Close the rear of a motor case that is filled with returning helium, normally at 7 bar but up to 26 in a fault. The case is a barrel of 94 mm bore and 102 mm outside; its end face is the datum. Four M6 tie bolts run outside it on a 111 mm circle at 45°, and two of them also clamp a flat bracket against this piece. The motor's stator, 92 mm across, ends 10 mm inside the barrel, while its 80 mm back reaches 7 mm beyond the datum, with leads behind it. The piece carries three things: the helium return fitting, with an M14×1.5 stud 14 mm long and a 15×2 O-ring under a 24 mm shoulder; a power socket with an M16×1 tail 8 mm long and a 25 mm head; and an M4 earth screw inside. Volume is 400 a year.

At 26 bar the gas pushes on the 94 mm bore with 18 kN, or 4.5 kN a bolt. The piece is turned from 6061-T6, then drilled and tapped.

A spigot 8 mm long with an O-ring groove enters the barrel and stops 2 mm short of the stator. Behind it an 84 mm cup clears the motor's back and leaves 11 mm for the leads. The floor is 14 mm thick, so the return stud gets its full thread. Round the socket's tail it is sunk to 9 mm, so the solder pins can be reached. A plain plate of 9 mm all over, merely resting on its edge, would see about 70 MPa; the alloy yields near 276.

The earth thread is blind, so it can't leak. Return and socket stand 39 mm apart. The 123 mm rim is flat on its outer face for washers and bracket.

The model, in FreeCAD:

```python
"""Motor end. z is 0 on the rim's outer face and points into the barrel, whose end face is at z = 12."""

from math import cos, radians, sin
import FreeCAD as App
import Part
from FreeCAD import Vector

EDGE, LEAD_IN = 0.5, 1
SLIP = 0.06
PITCH = {3: 0.5, 4: 0.7, 5: 0.8, 6: 1, 10: 1, 14: 1.5, 16: 1, 20: 1.5, 34: 1.5}
CLEAR = {3: 3.4, 4: 4.5, 5: 5.5, 6: 6.6}
GLAND_H = 1.5
GLAND_W = 2.7
SOCKET_M = 16
MOUNT_SPIGOT = 8
MOUNT_CUP = 84
BARREL_BORE = 94
END_D = 123
END_T = 12
TIE_PCD = 111
END_CUP_D, END_CUP, END_FLOOR = 92, 20, 14  # takes the back of the motor
END_H = END_T + MOUNT_SPIGOT
GAS_M = 14
RETURN_AT = (-12, -2)
POWER_AT, EARTH_AT = (26, -10), (-6, -30)
POWER_SINK_D = 26
POWER_SINK = 5
EARTH_TAP = 9
UP, DOWN = Vector(0, 0, 1), Vector(0, 0, -1)


def polar(r, angle):
    return Vector(r * cos(radians(angle)), r * sin(radians(angle)), 0)


def circle(pcd, count, start=0):
    return [polar(pcd / 2, start + 360 * k / count) for k in range(count)]


TIE_BOLTS = circle(TIE_PCD, 4, 45)
END_PORTS = [(RETURN_AT, GAS_M), (POWER_AT, SOCKET_M)]


def disc(d, z0, z1):
    return Part.makeCylinder(d / 2, z1 - z0, Vector(0, 0, z0))


def holes(places, d, depth, along=UP):
    return [Part.makeCylinder(d / 2, depth, place, along) for place in places]


def through(places, d):
    below = Vector(0, 0, -END_CUP - 1)
    return holes([place + below for place in places], d, END_CUP + END_H + 2)


def tapped(places, m, depth, along=UP):
    """Blind threads, drilled two pitches deeper."""
    return (holes(places, m, depth, along)
            + holes(places, m - PITCH[m], depth + 2 * PITCH[m], along))


def rims(shape, *places):
    """The round edges about z at these (diameter, height)."""
    return [e for e in shape.Edges if isinstance(e.Curve, Part.Circle)
            and any(abs(2 * e.Curve.Radius - d) < 0.001
                    and (e.Curve.Center - Vector(0, 0, z)).Length < 0.001
                    for d, z in places)]


def make_ring(inner, outer, z0, z1):
    return disc(outer, z0, z1).cut(disc(inner, z0, z1))


def sealed_spigot(d, root, tip):
    """A spigot with an O-ring groove round its middle."""
    middle = (root + tip) / 2
    spigot = disc(d - SLIP, root, tip)
    spigot = spigot.makeChamfer(EDGE, rims(spigot, (d - SLIP, tip)))
    return spigot.cut(make_ring(d - 2 * GLAND_H, d, middle - GLAND_W / 2, middle + GLAND_W / 2))


floor = END_FLOOR - END_CUP
body = disc(END_D, 0, END_T).fuse(disc(END_CUP_D, -END_CUP, 0)).removeSplitter()
body = body.makeChamfer(LEAD_IN, rims(body, (END_D, 0), (END_D, END_T), (END_CUP_D, -END_CUP)))
body = body.fuse(sealed_spigot(BARREL_BORE, END_T, END_H)).removeSplitter()
body = body.cut(disc(MOUNT_CUP, floor, END_H + 1))

cutters = through(TIE_BOLTS, CLEAR[6])
for place, m in END_PORTS:
    cutters += through([Vector(*place, 0)], m)
cutters += holes([Vector(*RETURN_AT, -END_CUP)], GAS_M + 2 * GLAND_W, GLAND_H)
cutters += holes([Vector(*POWER_AT, floor)], POWER_SINK_D, POWER_SINK, DOWN)
cutters += tapped([Vector(*EARTH_AT, floor)], 4, EARTH_TAP, DOWN)
for cutter in cutters:
    body = body.cut(cutter)

result = body.removeSplitter()
Part.show(result)
```
